Please design the bottom of the hydraulic tank, which is built into the rear half of a welded machine base. It holds 650 L of mineral oil and must not leak.

The tank measures 1,620 mm between its end walls and 990 mm between its side webs. The floor is welded to all four. Along each side it rests on a sole plate that reaches 110 mm in from the web, and between the soles it is unsupported. Take the top of the soles as datum. The lower edge of the drain hole in one web is 14 mm above it, and the oil should run out as completely as possible. A baffle stands across the floor, 780 mm from the rear end.

The machine is anchored, so the oil's weight is the only load. Sixty a year.

Oil stands 650,000,000 mm³ / (1,620 x 990 mm) = 405 mm deep, which presses on the floor with about 3.5 kPa. The floor is one laser-cut rectangle of S235, 1,620 x 990 x 10 mm. With no seam or hole in it, only the welds round its edge can leak.

It spans the 770 mm between the soles. A strip 1 mm wide sees 0.0035 x 770² / 8 = 259 N mm, and 10² / 6 = 16.7 mm³ resists it, so the stress is about 16 MPa.

Strength would allow a thinner plate, but 10 mm stays flat under the oil and takes a solid fillet weld to the thick walls. A much thicker one would rise to the drain: at 10 mm the floor lies about 4 mm below the hole's edge, so only a shallow layer of oil stays behind on the drain's side of the baffle.

CAD program (OpenSCAD, mm):

```openscad
// Tank floor.

$fn = 96;

BASE_REAR = -2900;
BED_HALF = 545;
WEB_T = 20;
FLOOR_T = 10;
BAND_T = 30;
BED_IN = BED_HALF - BAND_T - WEB_T;
TANK_END = -1260;
TANK_FLOOR = [TANK_END - BASE_REAR - WEB_T, 2 * BED_IN, FLOOR_T];

module make_plate(size) {
    translate([-size[0] / 2, -size[1] / 2, 0])
        cube(size);
}

make_plate(TANK_FLOOR);
```
